Behind each of two sample cells a lens gathers the light onto a photodiode. This part joins lens, diode and compartment wall into one dark channel. With two per instrument, 2,000 are needed a year. Distances are from the wall's outer face, along the beam.

- The wall is 1.5 mm sheet with a 22 mm hole on the beam and two 3.4 mm holes at ±16.5 mm. M3 x 6 screws come through it.
- The lens is 25 mm across and 6.5 mm thick, flat on one side. Its flat side faces the diode and lies 7 mm from the wall. It is bonded in.
- The diode's circuit board must lie 36 mm from the wall. It is 1.6 mm thick, has holes at ±16.5 mm and is held by M3 x 6 screws. The diode, 14 mm across, stands on it toward the lens.
- No room light may enter from the side, and inner reflections must stay weak.
- It hangs from the wall and carries only lens and board; 15 to 35 C indoors.

Lens, bore and diode share one axis, so I turn the housing from 6061 bar: the lens seat and the bore come out concentric. Two thousand a year suits a lathe and does not need a casting die.

It is a tube 36 mm long, which sets the board's distance directly, with a 22 mm bore that matches the wall's hole and clears the 14 mm diode. At the wall end a seat 25.2 mm across and 7 mm deep takes the lens. Its flat side rests on the shoulder, and its front stays 0.5 mm clear of the wall.

The outside is 39 mm across. That leaves 1.5 mm of metal outside the M3 threads at 16.5 mm, and 2.4 mm between them and the lens seat. Both ends have two threads 7 mm deep; the screws use about 4.5 mm of them.

The closed tube keeps room light out, and black anodising dulls reflections in the bore.

The model, in build123d:

```python
"""Detector housing."""

from build123d import *

CUT = Mode.SUBTRACT
UP, DOWN = (Align.CENTER, Align.CENTER, Align.MIN), (Align.CENTER, Align.CENTER, Align.MAX)
PITCH = {2: 0.4, 3: 0.5, 4: 0.7, 5: 0.8, 8: 1.25}
PORT_SCREWS = [(-16.5, 0), (16.5, 0)]
PORT_D = 39
HOUSING_L = 36


def at(points, z=0, plane=Plane.XY, flip=False):
    """Places on a plane, looking along its normal or against it."""
    return [plane.location * Location((x, y, z), (180 * flip, 0, 0)) for x, y in points]


def disc(d, z0, z1, points=((0, 0),), mode=Mode.ADD):
    with Locations(*at(points, z0)):
        Cylinder(d / 2, z1 - z0, align=UP, mode=mode)


def drill(places, d, depth):
    with Locations(*places):
        Cylinder(d / 2, depth, align=DOWN, mode=CUT)


def tap(places, m, depth):
    """A blind thread, drilled three pitches deeper."""
    drill(places, m, depth)
    drill(places, m - PITCH[m], depth + 3 * PITCH[m])


def make_ring(d, bore, high):
    with BuildPart() as ring:
        disc(d, 0, high)
        if bore:
            disc(bore, 0, high, mode=CUT)
    return ring.part


with BuildPart() as housing:
    add(make_ring(PORT_D, 22, HOUSING_L))
    disc(25.2, 0, 7, mode=CUT)
    tap(at(PORT_SCREWS, 0, flip=True) + at(PORT_SCREWS, HOUSING_L), 3, 7)

result = housing.part
```
